- Fixed part of a small outrunner motor: it carries the stator and the rotor's bearings and stands on a quadcopter's arm.
- Datum: motor axis on the arm's upper face, z up.
- Arm: M3 screws from below on a 16 mm circle, at four places 90 degrees apart. Their ends reach z = 3 mm. Some arms use only two opposite places.
- Stator: 10.6 mm bore, from z = 8 to 15. Its windings hang down to z = 6.5.
- Two bearings, 4 x 9 x 4 mm: one from z = 3.5 to 7.5, the other from 11.3 to 15.3. A screw head and washer 5 mm across turn below the lower one.
- Loads: 15 N upward, 0.176 N m, up to 33,000 rpm.
- Open to air and dust.
- 1,600 a year.

The rotor runs close to the stator, so the stator's tube and both bearing seats are turned in one chucking. The tube is 10.56 mm outside, which leaves 0.02 mm all round for adhesive. The seats are 0.012 mm under the bearings' 9 mm, for a light press. An 8 mm land between them gives each bearing a stop. That leaves 0.79 mm of tube wall, so I choose 7075-T6.

Torque asks little of the bond: 0.176 N m at 5.28 mm radius is 33 N over 232 mm², or 0.14 MPa. A shoulder at z = 8 sets the stator's height.

Four lugs 3 mm high are tapped M3 right through, so the screws end level with their tops, below the windings. Only the feet touch the arm; the web between them is relieved by 0.9 mm. Feet, outline and threads are milled after turning, and the base is anodised with both bearing seats plugged: a film 0.01 mm thick would close them by about 0.01 mm and nearly double the press.

CAD program (build123d, mm):

```python
"""Motor base. Open base: four M3 lugs on the standard 16 mm circle, a shoulder for the stator and two bearing seats."""

from math import acos, atan2, cos, dist, radians, sin
from build123d import *

CORNERS = [(1, -1), (1, 1), (-1, 1), (-1, -1)]  # the four quarters round the motor's axis, anticlockwise from +x, -y
M3 = 3
LUG_PCD, LUG_D, LUG_H, FOOT_D, LUG_RELIEF, WEB_R = 16, 5, 3, 4.8, 0.9, 8
LUG = LUG_PCD / 2 * cos(radians(45))
COLUMN_D, TUBE_D, LAND_D = 11.8, 10.56, 8
BEARING_D = 9
BEARING_W = 4
BEARING_Z, BEARING_PRESS = (3.5, 11.3), 0.012
TUBE_TOP = BEARING_Z[1] + BEARING_W
STATOR_Z = 8
LEAD_IN = 0.3
UP = (Align.CENTER, Align.CENTER, Align.MIN)


def quarters(x, y):
    return [(i * x, j * y) for i, j in CORNERS]


def hollow(a, b, radius):
    """The hollow arc, outside an anticlockwise outline, that touches the lobes a and b (x, y, r)."""
    span, ra, rb = dist(a[:2], b[:2]), a[2] + radius, b[2] + radius
    turn = atan2(b[1] - a[1], b[0] - a[0]) - acos((ra * ra + span * span - rb * rb) / (2 * ra * span))
    return (a[0] + ra * cos(turn), a[1] + ra * sin(turn), -radius)


def belt(circles):
    """The face inside a belt that runs anticlockwise round the circles (x, y, r); r is negative for a hollow."""
    runs, edges = [], []
    for a, b in zip(circles, circles[1:] + circles[:1]):
        lean = (a[2] - b[2]) / dist(a[:2], b[:2])
        out = atan2(b[1] - a[1], b[0] - a[0]) - acos(lean if abs(lean) < 1 - 1e-9 else round(lean))
        runs.append([Vector(c[0] + c[2] * cos(out), c[1] + c[2] * sin(out)) for c in (a, b)] + [Vector(-sin(out), cos(out))])
    for (_, enter, heading), (leave, arrive, _) in zip(runs[-1:] + runs, runs):
        edges.append(Edge.make_tangent_arc(enter, heading, leave))
        if (arrive - leave).length > 1e-6:
            edges.append(Edge.make_line(leave, arrive))
    return Face(Wire(edges))


def lobed(lobes, radii):
    """The face whose lobes (x, y, r) are joined by hollow arcs of these radii."""
    return belt([c for a, b, r in zip(lobes, lobes[1:] + lobes[:1], radii) for c in (a, hollow(a, b, r))])


def turned(profile):
    """The face of a turned piece from its (radius, height) corners, ready to revolve about z."""
    return Face(Wire.make_polygon([(r, 0, z) for r, z in profile]))


LUG_HOLES = quarters(LUG, LUG)


def base_outline():
    return lobed([(x, y, LUG_D / 2) for x, y in LUG_HOLES], [WEB_R] * 4)


seat, land, tube, low, high = (BEARING_D - BEARING_PRESS) / 2, LAND_D / 2, TUBE_D / 2, BEARING_Z[0] + BEARING_W, BEARING_Z[1]
with BuildPart() as base:
    with BuildSketch(Plane.XY.offset(LUG_RELIEF)):
        add(base_outline())
        Circle(COLUMN_D / 2 - 1, mode=Mode.SUBTRACT)
    extrude(amount=LUG_H - LUG_RELIEF)
    with Locations(*LUG_HOLES):
        Cylinder(FOOT_D / 2, LUG_H, align=UP)
    revolve(turned([
        (seat + LEAD_IN, LUG_RELIEF), (COLUMN_D / 2, LUG_RELIEF), (COLUMN_D / 2, STATOR_Z), (tube, STATOR_Z),
        (tube, TUBE_TOP - LEAD_IN), (tube - LEAD_IN / 2, TUBE_TOP), (seat + LEAD_IN / 2, TUBE_TOP), (seat, TUBE_TOP - LEAD_IN),
        (seat, high), (land, high), (land, low), (seat, low), (seat, LUG_RELIEF + LEAD_IN)]), Axis.Z)
    with Locations(*LUG_HOLES):
        Hole(M3 / 2)

result = base.part
```
